A frameless motor in a robot joint needs a rear closure that also carries its rear shaft bearing. Zero is the rear face of the motor housing, and plus points into the motor.

The housing is 76 mm across with a 60 mm bore. It has two M2.5 threads on a 68 mm circle, and three M2.5 screws on a 71 mm circle pass through it to fix the whole motor. The bearing, 20 x 32 x 7, lies from -0.4 to 6.6. A wave washer pushes it forward with 89 N from behind, and it needs 0.4 mm of free travel before anything stops it. The windings begin at 9.

Behind sits a brake, which centres in the bearing's bore. It and the electronics hang on three M2.5 posts on a 56 mm circle. The motor's 2.5 mm lead must get out to the rear. Counted from x towards y, the housing's two threads lie at 15 and 195 degrees, the three screws through it at 37.5, 157.5 and 277.5, the posts at 60, 180 and 300, and the lead at 225. The joint's bore leaves 79 mm. We build 18 a year, for use in vacuum.

Most of this piece follows from one axis, so I turn it from 7075 and cut the bearing's bore and the housing's pilot in line. The plate is 76 mm across and 4 mm thick. A pilot of 59.96 mm, 1.5 mm high, centres it in the housing.

The bearing sits in a boss of 36 mm that reaches 8 mm into the motor, 1 mm short of the windings. Its bore of 32.02 mm lets the outer ring slide under the washer. A lip 1 mm thick, with its face at 7, gives the 0.4 mm of travel. The bore stays open to the rear, so washer and brake enter from there.

For the lead I mill a notch 6 mm wide from the rim to just outside the boss. Two sunk screws hold the closure while the motor is handled. Three clearance holes pass the main screws, and the post threads run through plate and pilot, 5.5 mm deep.

CAD program (CadQuery, mm):

```python
"""Large shield. Closes the motor, and holds its rear bearing and the posts; z = 0 lies on the motor housing"""

import cadquery as cq

EDGE = 0.3  # lead-in chamfer
FIT = 0.04  # play of pilots and bonded seats, taken off the shaft
CLEAR = {2: 2.4, 2.5: 2.9, 3: 3.4, 4: 4.5, 5: 5.5, 6: 6.6}
RING_PLAY = 0.02
SUNK_HEAD, SUNK_BELOW = 2.24, 0.1  # ISO 10642: head over thread size; the head lies just under the face
HUB_SCREW_STEP = 22.5
BEARING_D = 32
BEARING_W = 7
SHIELD_SCREW_ANGLES = (15, 195)
SHIELD_T = 4
SHIELD_PILOT = 1.5
NOTCH_W = 6
LIP_T = 1
POST_PCD = 56
POST_ANGLES = (60, 180, 300)
BOARD_D = 70
STATOR_D = 60
MOTOR_D = STATOR_D + 16
MOUNTING_PCD = 71
MOUNTING_SCREW = 2.5
MOTOR_PLUG_ANGLE = 225

top, boss_d = BEARING_W + LIP_T, BEARING_D + 4
rim_r = MOTOR_D / 2
pilot_r = (STATOR_D - FIT) / 2
boss_r = boss_d / 2
seat_r = (BEARING_D + RING_PLAY) / 2
lip_r = (BEARING_D - 2.5) / 2

# half section, its outer corners chamfered
shield = (
    cq.Workplane("XZ")
    .polyline([
        (seat_r + EDGE, -SHIELD_T),
        (rim_r - EDGE, -SHIELD_T), (rim_r, -SHIELD_T + EDGE),
        (rim_r, -EDGE), (rim_r - EDGE, 0),
        (pilot_r, 0),
        (pilot_r, SHIELD_PILOT - EDGE), (pilot_r - EDGE, SHIELD_PILOT),
        (boss_r, SHIELD_PILOT),
        (boss_r, top - EDGE), (boss_r - EDGE, top),
        (lip_r + EDGE, top), (lip_r, top - EDGE),
        (lip_r, top - LIP_T + EDGE), (lip_r + EDGE, top - LIP_T),
        (seat_r, top - LIP_T),
        (seat_r, -SHIELD_T + EDGE),
    ])
    .close()
    .revolve(360, (0, 0, 0), (0, 1, 0))
)

# notch for the motor's lead
notch = (
    cq.Workplane("XY", origin=(0, 0, -SHIELD_T))
    .transformed(rotate=(0, 0, MOTOR_PLUG_ANGLE))
    .center(boss_r + 0.1 + BOARD_D / 4, 0)
    .slot2D(BOARD_D / 2, NOTCH_W)
    .extrude(SHIELD_T + SHIELD_PILOT)
)
shield = shield.cut(notch)

# holes from the rear face, where angles run the other way round
rear = cq.Plane(origin=(0, 0, -SHIELD_T), xDir=(1, 0, 0), normal=(0, 0, -1))
shield = (
    shield.copyWorkplane(cq.Workplane(rear))
    # shield screws
    .polarArray((STATOR_D + 8) / 2, -SHIELD_SCREW_ANGLES[0], 360, len(SHIELD_SCREW_ANGLES))
    .cskHole(CLEAR[2.5], SUNK_HEAD * 2.5 + 2 * SUNK_BELOW, 90)
    # motor screws, beside the posts
    .polarArray(MOUNTING_PCD / 2, HUB_SCREW_STEP - POST_ANGLES[0], 360, len(POST_ANGLES))
    .hole(CLEAR[MOUNTING_SCREW])
    # posts
    .polarArray(POST_PCD / 2, -POST_ANGLES[0], 360, len(POST_ANGLES))
    .hole(2.5)
)

result = shield
```
